Under the outer edge of a crate deck, a folded steel flange sticks out over the support tubes and needs propping above each of the three inner tubes on either side. Measured from the corner between the flange's underside and the upright web that it is folded from, the flange reaches 38 mm outward, and the crown of the 22 mm tube lies 38 mm down, with the tube ending 16 mm out. The corner has an inside radius of 3 mm. At the middle tube, an upright 25 mm rail post touches the flange's edge and reaches 16 mm below it. On a side slope the crates lean on the rail and push it outward with up to 400 N at the top of this post, 157 mm above the flange's underside. A bump puts about 150 N on the flange at each tube. It is outdoors, and 600 are needed a year.

A flat plate on edge fills this corner best, and one shape fits all three places. It is laser cut from 3 mm S235, tumbled, and welded to flange, web and tube.

The top reaches 38 mm out and ends flush with the flange. The foot sits on the tube's crown for 14 mm, 2 mm short of the tube's end, which leaves a place for the weld. Between them the outer edge slopes, but its top 6 mm stay upright to give the rail post a face to be welded to. The inner top corner is cut off by 3 mm at 45 degrees, which clears the bend's radius.

With 150 N at the very edge of the flange the root sees 5.7 N m over 35 x 3 mm, about 9 MPa. The rail loads the middle gusset far more. Its 400 N act 178 mm above the middle of the root. If the post took them all and the gusset alone held the post, that would add 71 N m there, or about 130 MPa in all, against a yield of 235 MPa.

The root would bear that, but the outer edge doesn't. The face at the post is only 6 mm high, and the 400 N act 160 mm above its middle: 64 N m over 6 x 3 mm would be about 3,600 MPa, and the flange's 2 mm edge is far too thin to make up for it. So the middle gusset as drawn misses the rail's load. Its outer edge must stay upright for 30 mm instead of 6, and the post must reach 32 mm below the flange instead of 16, so that it can be welded along the whole face. The face then sees 69 N m over 30 x 3 mm, about 153 MPa. The new shape still fits all three places.

CAD program (build123d, mm):

```python
"""Wing gusset. x runs outward from the web and y upward from the ground; the corner under the flange is at (0, 508)."""

from build123d import *

DECK_Z = 510
WING_Z = 459
WING_TUBE_D = 22
ANGLE = 40
ANGLE_T = 2
WING_GUSSET_T = 3
GUSSET_FOOT = 14
GUSSET_RELIEF = 3
GUSSET, GUSSET_TOP, WING_CROWN = ANGLE - ANGLE_T, DECK_Z - ANGLE_T, WING_Z + WING_TUBE_D / 2
GUSSET_HEAD = [(GUSSET, GUSSET_TOP), (GUSSET_RELIEF, GUSSET_TOP), (0, GUSSET_TOP - GUSSET_RELIEF)]  # from the web's outer face; the relief clears the bend

with BuildPart() as p:
    with BuildSketch():
        Polygon(*GUSSET_HEAD, (0, WING_CROWN), (GUSSET_FOOT, WING_CROWN), (GUSSET, GUSSET_TOP - 6), align=None)
    extrude(amount=WING_GUSSET_T)

result = p.part
```
